The rod of this air cylinder carries the piston's force out to the customer's fork. All positions are from the rod's tip, with the cylinder retracted.

The fork screws onto M10 x 1.25, 22 mm long, and the rod must be held with a spanner while the fork is locked. The cylinder's nose begins at 30 mm. Its seal, 9.6 mm in the free bore, lies at 31.5 to 35.5 mm, and a bush of 10.02 mm bore at 37 to 47 mm. The other end is passed through both, then enters a 10 mm socket in the piston, whose floor is at 279.5 mm. An O-ring seals on the rod 1.9 to 4 mm before that floor. An M6 screw enters the rod by 10.5 mm.

The rod slides out 200.5 mm at up to 0.7 m/s. It pushes 736 N at worst, with 10 N across its tip. From tail pin to tip the cylinder is then 527 mm long. Make 20,000 a year.

A 10 mm bar suits both the bush and the thread, so nothing is turned down. I choose C45 bought ground, hard chromed and polished: the seal gets a hard, smooth surface, and we work only on the ends.

With the rod out, the tip is 242.5 mm from the middle of the bush. Bending is 10 x 242.5 / 97 = 25 MPa and the push adds 9 MPa. As a 10 mm strut over the full 527 mm it buckles at about 3.6 kN.

The spanner flats are 8 mm apart and run from 22 to 28 mm. They stop 2 mm short of the nose and never reach the seal.

The piston end tapers to 9.2 mm over its last 1.2 mm. That is smaller than the free seal, so it opens the lip without cutting it, and it leaves full diameter under the O-ring. The M6 thread is 14 mm deep in a 17 mm drilling, so the screw cannot bottom.

The model, in FreeCAD:

```python
"""Piston rod."""

import math

import FreeCAD as App
import Part
from FreeCAD import Vector

STROKE = 200
TRAVEL = STROKE + 0.5  # the stroke's tolerance is +1.5/0
DRILL_POINT = 140
ROD_D, ROD_PLAY = 10, 0.03
ROD_BAR_D = ROD_D - ROD_PLAY
ROD_OUT = 44  # tip ahead of the front shoulder, retracted
ROD_THREAD_L = 22
ROD_TIP_CHAMFER = 1
ROD_AF = 8
ROD_FLAT_L = 6
ROD_LEAD_D, ROD_LEAD_L = 9.2, 1.2  # cone that opens the rod seal
ROD_TAP_L, ROD_DRILL_L = 14, 17
SOCKET_L = 8  # takes the rod's end
SCREW_D = 6
SCREW_PITCH = 1
BUMPER_T = 3
COVER_D, COVER_L = 34, 16
SPIGOT_L = 8
PISTON_X = COVER_L + SPIGOT_L + TRAVEL + BUMPER_T
ROD_L = ROD_OUT + PISTON_X + SOCKET_L


def point_length(d):
    """Height of the cone that a drill leaves."""
    return d / 2 / math.tan(math.radians(DRILL_POINT / 2))


def round_piece(*points):
    """A round piece about the z axis, from (diameter, z) corners."""
    corners = [Vector(d / 2, 0, z) for d, z in points]
    section = Part.Face(Part.makePolygon(corners + corners[:1]))
    return section.revolve(Vector(0, 0, 0), Vector(0, 0, 1), 360)


def flats(across, z, length):
    """What two spanner flats, facing +y and -y, take away."""
    return Part.makeCompound([
        Part.makeBox(COVER_D, across, length, Vector(-COVER_D / 2, y, z))
        for y in (across / 2, -across * 3 / 2)])


core = SCREW_D - SCREW_PITCH
rod = round_piece(
    (0, 0), (ROD_D - 2 * ROD_TIP_CHAMFER, 0), (ROD_D, ROD_TIP_CHAMFER), (ROD_D, ROD_THREAD_L),
    (ROD_BAR_D, ROD_THREAD_L), (ROD_BAR_D, ROD_L - ROD_LEAD_L), (ROD_LEAD_D, ROD_L), (0, ROD_L))
tapped = round_piece(
    (0, ROD_L), (SCREW_D, ROD_L), (SCREW_D, ROD_L - ROD_TAP_L), (core, ROD_L - ROD_TAP_L),
    (core, ROD_L - ROD_DRILL_L), (0, ROD_L - ROD_DRILL_L - point_length(core)))
rod = rod.cut(tapped)
rod = rod.cut(flats(ROD_AF, ROD_THREAD_L, ROD_FLAT_L))

result = rod.removeSplitter()
Part.show(result)
```
